A magnet rotor needs a plate at each end that stops the magnets endways and offers metal to remove when the rotor is balanced. The plate is held by its fit on a ground steel seat of 32.04 mm, and must stay tight at 120 °C and 3000 r/min. It has 3 mm of length along the shaft. The core's face beside it may carry two pegs, 6 mm across and 1.5 mm high, opposite each other at radius 24. The magnets end at radius 34, and the stator's bore has radius 35. The plate mustn't lead the magnets' field round the end of the rotor. 6,000 are needed a year.

A steel plate would short-circuit the field at the rotor's ends, so this one is aluminium 5052, which is also easy to drill for balance. It uses all 3 mm of the length.

Aluminium grows faster than the shaft: about 0.037 mm on 32 mm for 100 K. The bore is therefore 31.95 mm, with 0.09 mm of grip cold and still about 0.05 mm at 120 °C. A stamped edge can't hold that, so a compound die cuts outline and holes in one stroke and the bore is then turned. A 0.4 mm chamfer leads it onto the seat.

The outside is 67 mm. It overlaps most of the magnets' 4 mm thickness and stays 1.5 mm inside the stator's bore. Two 6.3 mm holes at radius 24 let the pegs through, and the same plate serves at either end.

CAD program (build123d, mm):

```python
"""Balance plate."""

from build123d import *

CORE_BORE = 32
CORE_LEAD = 0.4
PEG_R = 24
PEG_D = 6
BALANCE_D, BALANCE_T, BALANCE_BORE = 67, 3, CORE_BORE - 0.05


def section(points):
    """Half of a turned section, from (radius, z) points, to be revolved about z."""
    with BuildSketch(Plane.XZ) as sketch:
        with BuildLine():
            Polyline(*points, close=True)
        make_face()
    return sketch.sketch


BALANCE_SEAT = [(BALANCE_BORE / 2 + CORE_LEAD, 0), (BALANCE_BORE / 2, CORE_LEAD), (BALANCE_BORE / 2, BALANCE_T)]
PEG_HOLE = PEG_D + 0.3

with BuildPart() as plate:
    revolve(section([*BALANCE_SEAT, (BALANCE_D / 2, BALANCE_T), (BALANCE_D / 2, 0)]), Axis.Z)
    with PolarLocations(PEG_R, 2):
        Hole(PEG_HOLE / 2)

result = plate.part
```
